In a seam welder an M24 jack screw props a heavy arm from a level box tube, 100 mm wide with 6 mm walls and 12 mm outer corner radii. The screw runs in a threaded block 70 mm wide and 120 mm long, and we need the base that joins this block to the tube's top. Measured from the screw's axis, the tube has M6 threads at 90 mm to either side along its length, and a 25 mm hole in the middle. The jack pushes down with up to 58 kN and at times pulls up with 4 kN. At its lowest setting the screw's end stands 26 mm below the tube's top face. The yearly need is 20.

Two loads pass through this base. The 58 kN push must reach the tube's side walls without denting the thin top, and the 4 kN pull must go into two M6 screws.

A 12 mm plate of S235, 90 × 210 mm, does both. Its width covers the whole flat of the tube, which is 100 − 2 × 12 = 76 mm, so the push spreads to the flat's edges beside the walls. The threaded block is welded on top.

The length brings the plate 15 mm past the screws at ±90 mm. They stand 30 mm beyond the block's ends, which leaves room for the weld and the key. Each takes 2 kN, or about 100 MPa in an M6. Their holes are 6.6 mm.

A 28 mm hole in the middle lets the M24 screw pass with 2 mm all round. This hole and the outline with its 8 mm corners are cut by laser, and the screw holes are drilled in a jig.

CAD program (build123d, mm):

```python
"""Jack foot."""

from build123d import *

PLATE = 12
JACK_FOOT = (90, 210)
JACK_SCREW_Y = 90
CLEAR = {3: 3.4, 4: 4.5, 5: 5.5, 6: 6.6, 8: 9, 10: 11, 12: 13.5, 16: 17.5}
UP = (0, 0, 1)
HANGING = (Align.CENTER, Align.CENTER, Align.MAX)
CUT, BOTH = Mode.SUBTRACT, (-1, 1)


def span(ends):
    return ends[1] - ends[0]


def about(width, centre=0):
    return centre - width / 2, centre + width / 2


def at(point, way=UP, x=None):
    """A place whose Z axis points along way."""
    return Location(Plane(origin=point, z_dir=way, x_dir=x))


def outline(*points):
    """A closed outline; a third number rounds that corner."""
    with BuildSketch() as sketch:
        Polygon(*[p[:2] for p in points], align=None)
        for p in points:
            if len(p) == 3:
                fillet(sketch.vertices().sort_by_distance((p[0], p[1], 0))[0], p[2])
    return sketch.sketch


def oblong(xs, ys, r=0):
    return outline(*[(x, y, r) if r else (x, y) for x, y in ((xs[0], ys[0]), (xs[1], ys[0]), (xs[1], ys[1]), (xs[0], ys[1]))])


def block(xs, ys, zs, r=0, mode=Mode.ADD):
    extrude(Plane.XY.offset(zs[0]) * oblong(xs, ys, r), span(zs), mode=mode)


def holes(d, points, depth, way=UP):
    """Holes into the face that looks along way."""
    with Locations(*[at(p, way) for p in points]):
        Cylinder(d / 2, depth, align=HANGING, mode=CUT)


with BuildPart() as p:
    block(about(JACK_FOOT[0]), about(JACK_FOOT[1]), (0, PLATE), 8)
    holes(28, [(0, 0, PLATE)], PLATE)
    holes(CLEAR[6], [(0, s * JACK_SCREW_Y, PLATE) for s in BOTH], PLATE)

result = p.part
```
